Each track wheel of a pool cleaning robot needs a cover over its hub, and the cover's rim also keeps the rubber track from walking outward. A dealer takes it off by hand, at about 60 N, to reach the wheel's screw.

From the wheel's inboard face, on its axis, z outward:
- The wheel's web lies at z 15.8 to 19. It has five windows, 72° apart, 9.6 mm wide, from radius 26.8 to 30.1.
- The wheel's drum ends at z 25.
- The axle's screw head reaches z 33.3 at radius 5.3, on an 18 mm washer up to z 30.
- The track's lugs end at z 24.5 and reach in to radius 64.5; its band has an inner radius of 72.3.
- Nothing may stand beyond z 60.

It scrapes along pool walls, in sun and chlorinated water. Make 80,000 a year.

The cover is a shallow dome in ASA, 2.8 mm thick, which keeps its colour in the sun. Its rim has a radius of 71 mm, inside the band, and starts at z 25.5. It stands 1 mm outside the lugs and stops them there. The crown at z 41 clears the screw's head by 5 mm.

Five petal-shaped recesses bring the face down to z 32.5. The snap legs grow from their floors and so are only about 18 mm long. Five small wedges lie between the petals.

Each leg has a 1.3 mm waist in the web's window and a barb that laps the edge by 0.7 mm. The barb slopes on its holding side as well, at 30° from the direction of the pull, so that a straight pull can free it without a tool. A leg 8.8 mm wide, about 2.3 mm thick and 15.3 mm long up to its barb needs 11.5 N to bend by 0.7 mm (at 2200 MPa), and with a friction of 0.3 the five take a pull of 5 × 11.5 × 1.06 = 61 N. Legs 2.8 mm thick and 15 mm long up to a barb with a 45° slope would need 22 N each, and a pull of 5 × 22 × 1.3 / 0.7 = 204 N, over three times what the dealer should need. The legs are thin rather than narrow, so that they fill the wheel's windows and the cover can hardly turn in them. The 61 N is an estimate to be tested. Two slides under the rim form the catches.

CAD program (build123d, mm):

```python
"""Wheel cover."""

from functools import cache
from math import degrees, radians, tan
from build123d import *

DRAFT = 0.7
SEAT_DRAFT = 0.55
CUT = Mode.SUBTRACT


def lean(height, draft=DRAFT):
    return height * tan(radians(draft))


def block(x0, x1, y0, y1, z0, z1, draft=0, r=0):
    """A pad with these sizes at z0 that narrows by its draft toward z1."""
    (x0, x1), (y0, y1), less = sorted((x0, x1)), sorted((y0, y1)), lean(abs(z1 - z0), draft)

    def plan(inset):
        with BuildSketch() as sketch:
            with Locations(((x0 + x1) / 2, (y0 + y1) / 2)):
                size = (x1 - x0 - 2 * inset, y1 - y0 - 2 * inset)
                RectangleRounded(*size, max(r - inset, 0.3)) if r else Rectangle(*size)
        return sketch.sketch.face()

    return blend((z0, plan(0)), (z1, plan(less))) if draft else upright(plan(0), z0, z1)


def outline(points):
    """A face through corners (u, v), or (u, v, radius) where the corner is round."""
    with BuildSketch() as face:
        with BuildLine():
            Polyline([p[:2] for p in points], close=True)
        make_face()
        for u, v, radius in (p for p in points if len(p) == 3):
            fillet(face.vertices().sort_by_distance((u, v, 0))[0], radius)
    flat = face.sketch.face()
    return flat if flat.normal_at().Z > 0 else -flat


def upright(plan, z0, z1):
    """A plan outline (x, y), drawn out upward."""
    face = plan if isinstance(plan, Face) else outline(plan)
    return Solid.extrude(Pos(0, 0, z0) * face, (0, 0, z1 - z0))


def blend(*sections, ruled=True):
    """A loft through (height, outline) sections."""
    return Solid.make_loft([Pos(0, 0, z) * (s if isinstance(s, Face) else outline(s)).outer_wire() for z, s in sections], ruled)


WEB = (15.8, 19)
COVER_R, COVER_BASE, COVER_RIM, COVER_CROWN, COVER_WALL = 71, 25.5, 37, 41, 2.8
PETALS, PETAL_FLOOR = 5, 32.5
PETAL = (PETAL_FLOOR, [(24, 0), (26, 6), (32, 11.5), (41, 14.5), (50, 12), (56.5, 6.5), (57, 0)], [(9, 0), (13, 5), (25, 13), (42, 20), (53, 17), (61.5, 9.5), (62.2, 0)])
WEDGE = (35.5, [(41, 0), (42, 0.7), (47, 1.6), (52, 2.6), (55.5, 3.2), (55.7, 0)], [(27, 0), (29, 1.2), (41, 3), (53, 5.5), (60, 7), (60.4, 0)])
LEG_R, LEG_WIDTH, BARB, LEG_CATCH = 30, 9, 0.8, (WEB[0] - 1.35, WEB[1] + 0.05)  # the barbs have a ramp both ways, so that a pull can free the cover
HOLD_SLOPE = 30  # of the barbs' holding side, from the direction of the pull; about 60 N frees the cover


@cache
def cover_body(depth):
    """The wheel cover's outside, or what lies this far under it."""
    r, rim, crown = COVER_R - depth, COVER_RIM - depth, COVER_CROWN - depth
    with BuildPart() as body:
        with BuildSketch(Plane.XZ) as section:
            with BuildLine():
                TangentArc((0, crown), (r - 0.4, rim), tangent=(1, 0))
                Polyline((r - 0.4, rim), (r, COVER_BASE - depth), (0, COVER_BASE - depth), (0, crown))
            make_face()
            fillet(section.vertices().sort_by_distance((r, rim, 0))[0], 5 - depth)
        revolve(axis=Axis.Z)
        petal, wedge = (blend((floor - depth, lobe(low, depth * 0.6)), (COVER_CROWN + 0.5 - depth, lobe(high, depth * 0.6))) for floor, low, high in (PETAL, WEDGE))
        with PolarLocations(0, PETALS):
            add(petal, mode=CUT)
        with PolarLocations(0, PETALS, 180 / PETALS):
            add(wedge, mode=CUT)
    return body.part


def lobe(half, grow):
    """A smooth outline, symmetric about its first axis and cut off by an arc at its outer end; grown all round."""
    ring, end = [Vector(p) for p in (*half, *((u, -v) for u, v in reversed(half[1:-1])))], len(half) - 1
    ways = [((ring[(k + 1) % len(ring)] - p).normalized() + (p - ring[k - 1]).normalized()).normalized() for k, p in enumerate(ring)]
    points = [p + Vector(-w.Y, w.X) * grow for p, w in zip(ring, ways)]
    return Face(Wire([Edge.make_spline([*points[end + 1:], *points[:end]]), Edge.make_three_point_arc(*points[end - 1:end + 2])]))


def sector(profile, width):
    """A piece of a ring, this wide at the snap legs' radius."""
    angle = degrees(width / LEG_R)
    return Solid.revolve(Plane.XZ * outline(profile), angle, Axis.Z).rotate(Axis.Z, -angle / 2)


def leg_waist():
    """Where a snap leg passes through the wheel's web."""
    low, high = LEG_CATCH
    return [(LEG_R + BARB, low), (LEG_R - 0.1, low + (BARB + 0.1) / tan(radians(HOLD_SLOPE))), (LEG_R - 0.1, high)]


@cache
def make_wheel_cover():
    low, high = LEG_CATCH
    leg = [(LEG_R - 1.3, low - 3), (LEG_R - 0.5, low - 3), (LEG_R + BARB, low - 0.4), *leg_waist(), (LEG_R + BARB, high),
           (LEG_R + BARB + 0.15, PETAL_FLOOR - 1), (LEG_R - 1.55, PETAL_FLOOR - 1)]
    with BuildPart() as cover:
        add(cover_body(0))
        add(cover_body(COVER_WALL), mode=CUT)
        with PolarLocations(0, PETALS):
            add(sector(leg, LEG_WIDTH + 2) & block(20, 40, 0.2 - LEG_WIDTH / 2, LEG_WIDTH / 2 - 0.2, low - 4, PETAL_FLOOR, -SEAT_DRAFT))  # snap legs
    return cover.part


result = make_wheel_cover()
```
